- Carries the servo that turns a robot arm's base, and passes its torque to four fixed posts.
- Datum: the servo's shaft, which is also the turning axis; x runs along the servo.
- Servo ears bear on the underside. Their 4.3 mm holes are at x = -13.75 and 34.75, y = ±5.
- Above the ears, the case (41 x 19.5 mm, centred at x = 10.5) stands up through the part. A rib 1.2 mm wide runs along the ears, over 54.5 mm.
- M4 posts at 0°, 90°, 180° and 270° on a radius of 49.6 mm. On each, a hexagon sleeve 6 mm across flats bears from above and an M4 nut from below.
- The shaft's spline plugs into a horn that already runs true. The posts may be a few tenths of a millimetre off.
- Torque: 2.1 N m at stall.
- 1,000 a year.

Two things could fix the servo's position, the posts and the spline, and they will not agree exactly. I let the spline win. The post holes are 5 mm, so the disc can shift 0.5 mm any way until the nuts are tight. Larger holes would leave the 6 mm sleeves too little land to press on.

After that, friction holds the torque: 2.1 / (4 x 0.0496) = 10.6 N at each post, which a lightly tightened M4 covers.

The window is 41.5 x 20 mm, half a millimetre over the case, with a 2.2 mm slot for the rib so that the ears lie flat. The ear holes are 4.3 mm for M4 screws.

It is a 120 mm disc of 2 mm 5052. Everything in it is a through cut, so one laser program makes it, and it is then anodised black.

The part in build123d (millimetres):

```python
"""Servo disc."""

import math
from build123d import *

M4 = 4
M4_CLEAR = 4.3
SERVO_L = 41
SERVO_W = 19.5
SHAFT_OFFSET = 10.5  # from the middle of the case
EAR_SPAN = 54.5
EAR_PITCH = (48.5, 10)  # standard servo mounting pattern; under the ears, a flat of each screw's nut lies against the case, which keeps it from turning
RIB_W = 1.2
BOLT_R = 7
ROUND_T = 2
RING_D = 120
TABLE_BEARING = (75, 95, 10)  # 6815: bore, outside, width
CENTRING_PLAY = 0.1  # between the turntable's bearing and the posts that stand round it
POST_R = (TABLE_BEARING[1] + M4) / 2 + CENTRING_PLAY
FLOAT_HOLE = 5
WINDOW_PLAY = 0.5


def polar(r, angle):
    return r * math.cos(math.radians(angle)), r * math.sin(math.radians(angle))


def cross(r=BOLT_R, x=0, y=0, start=0):
    """Four places on a circle."""
    return [(round(x + dx, 6), round(y + dy, 6)) for dx, dy in (polar(r, start + 90 * k) for k in range(4))]


EAR_HOLES = [(SHAFT_OFFSET + i * EAR_PITCH[0] / 2, j * EAR_PITCH[1] / 2) for i in (-1, 1) for j in (-1, 1)]
POSTS = cross(POST_R)

with BuildPart() as p:
    with BuildSketch():
        Circle(RING_D / 2)
        with Locations((SHAFT_OFFSET, 0)):  # window for the servo and the ribs of its ears
            RectangleRounded(SERVO_L + WINDOW_PLAY, SERVO_W + WINDOW_PLAY, 1, mode=Mode.SUBTRACT)
            SlotOverall(EAR_SPAN + 1, RIB_W + 2 * WINDOW_PLAY, mode=Mode.SUBTRACT)
        with Locations(EAR_HOLES):
            Circle(M4_CLEAR / 2, mode=Mode.SUBTRACT)
        with Locations(POSTS):
            Circle(FLOAT_HOLE / 2, mode=Mode.SUBTRACT)
    extrude(amount=ROUND_T)

result = p.part
```
